This is the top plate of a small indoor tracked robot; it joins the two sides and carries 5 kg plus the equipment, 2,000 a year. From its centre (x forward, y left), the side plates bolt on with M3 at x ±32 and ±60.5, y ±66, and the wheels' reactions act at y ±102; a battery holder takes M3 at (-60.5, 0) and (-41, 0), and a circuit board M2 posts at (21.5, -18.5), (48.5, -18.5), (29, 23.5) and (56.5, 23.5). Two M12 lamps with 14 mm nuts face forward at y ±28, 14.5 mm below the top face; a 6 mm grommet at (32, -43), a 14 mm grommet at (0, 42.5) and a camera lead with a 16 x 8 mm plug, going down at x 73.5 and up near x -15, must pass, spare M3 holes are wanted, and the tracks limit the width to 160 mm.

The load decides the sheet. With 49 N in the middle, and about 4 N for the equipment and the plate itself taken there too, the plate carries 26.5 N x 102 mm = 2,700 N mm. Openings leave about 122 mm of its 192 mm length on the centre line, so 2 mm sheet sees 2,700 / (122 x 4 / 6) = 33 MPa. 5052-H32 takes that easily and also bends well.

All holes are laser-cut in the flat, so the many spare 3.4 mm holes cost little. Openings of 12 x 24 and 21 x 40 mm let the camera's plug through.

The lamps need a vertical face, so a flange 100 mm wide and 30 mm deep is folded down at the front. It is the only bend. It starts at the plate's straight front edge and is narrower than the plate, so it needs no relief cuts. The inside radius is 2.5 mm, and the bend ends 4.5 mm below the top. The lamp nuts' corners reach up to about 6.4 mm below it, so they sit on flat metal.

The model, in FreeCAD:

```python
"""Deck. Z points up; the origin is on the floor, 109 mm below the middle of the plate's top face."""

import math

import FreeCAD as App
import Part
from FreeCAD import Vector

RIGHT, LEFT = -1, 1
SIDES = {RIGHT: "right", LEFT: "left"}
SHEET = 2
M3_CLEAR = 3.4
SMALL_HOLE = 2.7
DECK_L, DECK_W, DECK_CORNER = 192, 148, 10
DECK_TOP = 109
DECK_UNDER = DECK_TOP - SHEET
BEND_R = 2.5
FLANGE_W, FLANGE_DEEP, FLANGE_CORNER = 100, 30, 10
FLANGE_FRONT = DECK_L / 2 + BEND_R + SHEET
LAMP_Y, LAMP_Z, LAMP_HOLE = 28, 94.5, 12.3
BOLT_X, BOLT_Y = (32, 60.5), 66
CELL_X = (-60.5, -41)
POST_SPOTS = [(21.5, -18.5), (48.5, -18.5), (29, 23.5), (56.5, 23.5)]
MOTOR_UP, MOTOR_HOLE = (BOLT_X[0], -43), 6  # a screw hole, opened so that the four motor wires pass in one grommet
SIGNAL_UP, SIGNAL_HOLE = (0, 42.5), 14
QUARTER_HOLES = [*((x, y) for x in BOLT_X for y in (-MOTOR_UP[1], BOLT_Y)), *((x, y) for x in (38.5, 54) for y in (48, 61.5)), (10, BOLT_Y), (86.5, 63.5)]
PAIRED_HOLES = [(15.5, 40, M3_CLEAR), (76.5, 40, M3_CLEAR), (-55.5, 6.5, M3_CLEAR), (*SIGNAL_UP, SIGNAL_HOLE), (46, 35.5, 7.5), (69.5, 30.5, 7.5),
                *((x, 10, SMALL_HOLE) for x in (-41, -34.5, -28)), (-34.5, 3.3, SMALL_HOLE), (-34.5, 16.7, SMALL_HOLE), (15, 20.3, SMALL_HOLE), (61, 20.3, SMALL_HOLE)]
SINGLE_HOLES = [(-73, 0, 13), (*MOTOR_UP, MOTOR_HOLE), *((x, 0, M3_CLEAR) for x in (*CELL_X, -51, -26)),
                *((x, y, SMALL_HOLE) for x, y in (*POST_SPOTS, (21.5, 23.5), (36, 23.5), (37, 11), (15, -25.5), (61, -25.5)))]
END_SLOT = (86.5, 77, 3.5)
CORNER_SLOT = ((79, 57), 16, 3, 45)
PAIRED_SLOTS = [((0, 56.5), 19, 3), ((-31, 32.5), 19, 3)]
CROSS_SLOT = (44.5, 26, 2.7)
BIG_SERVO = (-8, 21, 40, (-5, 5), 3, 24)
SMALL_SERVO = (73.5, 12, 24, (0,), 2.7, 15.5)
SERVO_LEAD_WAY = 2

# the cutters stand 1 mm out of the plate on both faces
CUT_Z, CUT_H = DECK_UNDER - 1, SHEET + 2


def rounded_box(x, length, width, radius, z, height):
    """A box centred on (x, 0) with its upright edges rounded."""
    box = Part.makeBox(length, width, height, Vector(x - length / 2, -width / 2, z))
    return box.makeFillet(radius, [e for e in box.Edges if e.BoundBox.ZLength > height / 2])


def hole(x, y, d):
    return Part.makeCylinder(d / 2, CUT_H, Vector(x, y, CUT_Z))


def slot(x, y, length, width, angle=0):
    """A slot cutter; length is between the centres of its round ends."""
    a, r = length / 2, width / 2
    outline = Part.Wire([
        Part.LineSegment(Vector(-a, -r, 0), Vector(a, -r, 0)).toShape(),
        Part.Arc(Vector(a, -r, 0), Vector(a + r, 0, 0), Vector(a, r, 0)).toShape(),
        Part.LineSegment(Vector(a, r, 0), Vector(-a, r, 0)).toShape(),
        Part.Arc(Vector(-a, r, 0), Vector(-a - r, 0, 0), Vector(-a, -r, 0)).toShape(),
    ])
    cutter = Part.Face(outline).extrude(Vector(0, 0, CUT_H))
    cutter.Placement = App.Placement(Vector(x, y, CUT_Z), App.Rotation(Vector(0, 0, 1), angle))
    return cutter


def make_deck():
    plate = rounded_box(0, DECK_L, DECK_W, DECK_CORNER, DECK_UNDER, SHEET)
    cutters = [hole(i * x, j * y, M3_CLEAR) for x, y in QUARTER_HOLES for i in (-1, 1) for j in SIDES
               if (i * x, j * y) != MOTOR_UP]
    for x, y, d in (*SINGLE_HOLES, *((x, j * y, d) for x, y, d in PAIRED_HOLES for j in SIDES)):
        cutters.append(hole(x, y, d))
    for x, length, width in (END_SLOT, (-END_SLOT[0], *END_SLOT[1:]), CROSS_SLOT):
        cutters.append(slot(x, 0, length, width, 90))
    for (x, y), length, width in PAIRED_SLOTS:
        for j in SIDES:
            cutters.append(slot(x, j * y, length, width))
    (x, y), length, width, angle = CORNER_SLOT
    for i in (-1, 1):
        for j in SIDES:
            cutters.append(slot(i * x, j * y, length, width, -i * j * angle))
    for x, along, across, notches, width, end in (BIG_SERVO, SMALL_SERVO):
        cutters.append(rounded_box(x, along, across, 0.5, CUT_Z, CUT_H))
        for n in notches:
            cutters.append(slot(x + n, 0, 2 * end - width, width, 90))
    cutters.append(Part.makeBox(BIG_SERVO[3][1] - BIG_SERVO[3][0], 2 * SERVO_LEAD_WAY, CUT_H,
                                Vector(BIG_SERVO[0] + BIG_SERVO[3][0], BIG_SERVO[2] / 2 - SERVO_LEAD_WAY, CUT_Z)))
    return plate.cut(cutters)


def make_flange():
    """The lamp flange below its bend."""
    bottom = DECK_TOP - FLANGE_DEEP
    flange = Part.makeBox(SHEET, FLANGE_W, FLANGE_DEEP - SHEET - BEND_R, Vector(FLANGE_FRONT - SHEET, -FLANGE_W / 2, bottom))
    corners = [e for e in flange.Edges if e.BoundBox.XLength > SHEET / 2 and e.CenterOfMass.z < bottom + 1]
    flange = flange.makeFillet(FLANGE_CORNER, corners)
    lamps = [Part.makeCylinder(LAMP_HOLE / 2, SHEET + 2, Vector(FLANGE_FRONT - SHEET - 1, j * LAMP_Y, LAMP_Z), Vector(1, 0, 0))
             for j in SIDES]
    return flange.cut(lamps)


def make_bend():
    """A quarter ring from the front edge of the plate down to the flange."""
    def at(radius, angle):
        a = math.radians(angle)
        return Vector(DECK_L / 2 + radius * math.cos(a), -FLANGE_W / 2, DECK_UNDER - BEND_R + radius * math.sin(a))

    outer = BEND_R + SHEET
    outline = Part.Wire([
        Part.Arc(at(outer, 0), at(outer, 45), at(outer, 90)).toShape(),
        Part.LineSegment(at(outer, 90), at(BEND_R, 90)).toShape(),
        Part.Arc(at(BEND_R, 90), at(BEND_R, 45), at(BEND_R, 0)).toShape(),
        Part.LineSegment(at(BEND_R, 0), at(outer, 0)).toShape(),
    ])
    return Part.Face(outline).extrude(Vector(0, FLANGE_W, 0))


deck = make_deck().fuse([make_bend(), make_flange()]).removeSplitter()

result = deck
Part.show(result)
```
